Inside a robot's wrist joint a carrier must hold a round circuit board and a solenoid, lead the board's heat into the housing, and anchor a wire harness.

Zero is the top of four housing posts with M2.5 threads, at radius 31, ±90° and ±157.5°. The board, 68 mm across, has its underside at 5.5 and shares these screws. Its edge is notched for the housing's bosses, 13 mm wide for the solenoid, and 7.5 mm wide at −28°, from radius 24 outward, for the harness and what it is tied to. A thermal pad, 20 × 6 and 3.5 thick, sits under it at radius 24.5, 90°. The solenoid has an M6 × 0.75 thread, 4 mm long; its shoulder belongs at 5, radius 28.5, −128°.

The housing's bore is 70 mm. Bosses 9.6 mm wide intrude at radius 32, at ±60° and 180°. A code ring 39.7 mm across spins through the middle, and a brake wheel 5 mm below zero. The harness passes the edge at −28° and must be tied there, above the board.

Loads are a few newtons. Yearly need: 12,000.

A sheet plate would need separate spacers, a threaded bush and a post. At 12,000 a year a pressure die casting in A380 gives them all in one piece, and aluminium carries heat well.

The plate is 2.5 mm thick and 68 mm across, 1 mm clear of the housing. Notches 12 mm wide pass the bosses, and a narrow one at −28° passes the harness. The 42 mm hole clears the code ring by 1.2 mm all round.

Five spacers, 3 mm high, carry the board and squeeze the thermal pad from 3.5 to 3 mm, so it touches both sides. Four are hollow for the screws; the fifth, at 0°, only supports the board. Heat leaves through the posts under the screws.

A boss raises the solenoid's seat to 5 mm, enough for its whole thread, which is the only one to be cut. Beside the harness notch stands a post 14 mm tall for the tie. Rim, notches and hole have 2° of draft.

The part in CadQuery (millimetres):

```python
"""Small mounting plate."""

import math
import cadquery as cq

radius = 38
cap_screw_r, cap_screws = 32, ((60, 41.5, 20), (-60, 41.5, 20), (180, 37, 35))  # angle, seat, length
post_r, posts, lead_turn, way = 31, (90, 157.5, -157.5, -90), 28, 4.5  # housing
star, star_t, friction_t, clip_t, pin_r, pin_turn = 7.5, 1.5, 0.8, 1.2, 28.5, -128  # brake
motor_pairs, board_r = 48, 34  # encoders and board
MOTOR_POLE, MOTOR_TRACK = 1.2, 3
PLATE_T = 2.5
BOARD_GAP = 3
TIE_POST, TIE_POST_HEIGHT = 5, 14
PLATE_DRAFT = 2  # of a mounting plate's rim, notches and bore
gate, GATE_T, GATE_STUB = 2.8, 2.3, 0.3  # width and thickness of its gate, and the stub that trimming leaves
PIN_HEAD = 3
SOLENOID_THREAD = 6
PLUNGER_REACH = 12.5

pin_seat = star - PIN_HEAD - 1
solenoid = pin_seat + PIN_HEAD + PLUNGER_REACH
clip = star + star_t + friction_t
plate = clip + clip_t + 3
track_r = motor_pairs * MOTOR_POLE / math.pi
tie_r = board_r - way - TIE_POST / 2


def tan(angle):
    return math.tan(math.radians(angle))


def polar(r, angle):
    return (r * math.cos(math.radians(angle)), r * math.sin(math.radians(angle)))


def notch(outline, r, angle, width):
    """Cut a notch with a round nose at the radius r, open to the outside."""
    length = 2 * (radius - r)
    return outline.push([polar(r + length / 2, angle)]).slot(length, width, angle=angle, mode="s").reset()


def cones(points, z, bottom_r, top_r, height):
    """Upright cones that stand on the height z."""
    cone = cq.Solid.makeCone(bottom_r, top_r, height)
    return cq.Workplane("XY", origin=(0, 0, z)).pushPoints(points).eachpoint(lambda loc: cone.moved(loc), True)


# round, with notches for the cap screws
outline = cq.Sketch().circle(board_r)
for angle, _, _ in cap_screws:
    outline = notch(outline, cap_screw_r, angle, 12)
outline = notch(outline, board_r - way / 2 + 0.8, -lead_turn, way + 1)
outline = outline.clean()

bore = round(track_r + MOTOR_TRACK)
boss = solenoid - plate
pin = polar(pin_r, pin_turn)

result = (
    cq.Workplane("XY")
    .placeSketch(outline)
    .extrude(PLATE_T, taper=PLATE_DRAFT)
    .cut(cones([(0, 0)], 0, bore, bore + PLATE_T * tan(PLATE_DRAFT), PLATE_T))
    .union(
        cq.Workplane("XY", origin=(0, -board_r, 0))
        .box(gate, 2 * GATE_STUB, GATE_T, centered=(True, True, False))
    )
    # the harness is tied to this post
    .union(cones([polar(tie_r, -lead_turn)], PLATE_T, TIE_POST / 2, TIE_POST / 2 - 0.3, TIE_POST_HEIGHT))
    .union(cones([polar(post_r, a) for a in (0, *posts)], PLATE_T, 2.8, 2.65, BOARD_GAP))
    .cut(cones([polar(post_r, a) for a in posts], 0, 1.35, 1.6, PLATE_T + BOARD_GAP))
    .union(cones([pin], PLATE_T, 4.9, 4.8, boss - PLATE_T))
    .cut(cq.Workplane("XY").pushPoints([pin]).circle(SOLENOID_THREAD / 2).extrude(boss))
)
```
